Cooling air leaves a motor at the front, through the gap between its body and a loose outer shell. This part guards the gap and anchors the shell.

Positions in mm from the front ends of four ribs on the body, against which the part sits:
- Body: 84 outside diameter, steel, can be welded to.
- Ribs: 1.5 thick, at 45°, 135°, 225° and 315°.
- Shell: 99 bore; it slides on from behind and ends 7 in front.
- Two M4 screws enter through the shell's sides, at 0° and 180°, 15 behind the ribs' ends. The part must give them a thread.
- The whole machine is lifted by its shell: 27 N over the two screws.
- Let out 4 litres of air a second; keep out a 12 mm finger.
- Surface up to about 100 °C. 3,000 a year.

I make guard and anchor one piece: a flat ring of 1.5 mm steel with two legs, cut by laser and bent, then welded to the body. No press tool is needed.

The ring's bore is 84.3 mm and its outside 98.6 mm, so the shell passes its rim with 0.2 mm to spare. Fourteen windows, 9 mm wide and open at the rim, alternate with twelve of 4 x 4.5 mm. Together they open about 870 mm², so 4 litres a second leave at under 5 m/s. No window is as large as a finger. Inside the windows only 1.1 to 1.9 mm of ring is left at the bore, and the welded body backs it.

The legs, 14 mm wide, bend rearward at 0° and 180°, with no windows beside them. Their outer faces lie 0.7 mm inside the shell at mid-width, but they are flat, so their edges clear it by only 0.2 mm. A leg that leans out by 1° would foul the shell, so bend them square or slightly inward. Each has a 5.4 mm hole, 15 mm back, for an M4 clinch nut, since the sheet is too thin to tap for a load. The hole's centre is 7 mm from the leg's sides and end, as 6.9 mm is usual for such a nut. A 12 mm leg would leave only 6 mm, and its edges could bulge as the nut is pressed in.

The part in CadQuery (millimetres):

```python
"""Vent ring.

Z = 0 is at the ribs' front ends, and +Z points forward. SCREW_Z and RING_Z alone count from the motor's front face.
"""

import cadquery as cq

SHEET, BEND_R = 1, 0.8  # the shell's thickness, and the inner radius of the legs' bends
MOTOR_D = 84
SHELL_D = 101
SCREW_Z = -39
CLINCH_HOLE = 5.4
RING_Z, RING_T, RING_D, LEG_W, LEG_X = -24, 1.5, SHELL_D - 2 * SHEET - 0.4, 14, 48.8
WINDOW_PAIRS, WINDOWS = 16, ((47, 6, 9), (45.5, 4.5, 4))  # radius, height and width; the wide ones are open at the rim

hole = SCREW_Z - RING_Z
root = LEG_X - BEND_R - RING_T - 1

ring = cq.Workplane("XY").circle(RING_D / 2).circle(MOTOR_D / 2 + 0.15).extrude(RING_T)
for k in range(2, WINDOW_PAIRS - 1):  # wide and narrow in turn, none beside the legs
    radius, height, width = WINDOWS[k % 2]
    ring = ring.cut(
        cq.Workplane("XY")
        .polarArray(radius, 180 / WINDOW_PAIRS * k, 360, 2)
        .rect(height, width)
        .extrude(RING_T)
    )
ring = ring.cut(
    cq.Workplane("XY")
    .polarArray(root + 3, 0, 360, 2)
    .rect(6, LEG_W + 2 * RING_T)
    .extrude(RING_T)
)

# legs for the shell screws
leg = (
    cq.Workplane("XZ")
    .moveTo(root, 0)
    .lineTo(root, RING_T)
    .lineTo(LEG_X - BEND_R - RING_T, RING_T)
    .tangentArcPoint((BEND_R + RING_T, -BEND_R - RING_T))
    .lineTo(LEG_X, hole - LEG_W / 2)
    .lineTo(LEG_X - RING_T, hole - LEG_W / 2)
    .lineTo(LEG_X - RING_T, -BEND_R)
    .tangentArcPoint((-BEND_R, BEND_R))
    .close()
    .extrude(LEG_W / 2, both=True)
)
ring = ring.union(leg).union(leg.rotate((0, 0, 0), (0, 0, 1), 180))

ring = ring.cut(
    cq.Workplane("YZ", origin=(0, 0, hole)).circle(CLINCH_HOLE / 2).extrude(RING_D, both=True)
)

result = ring
```
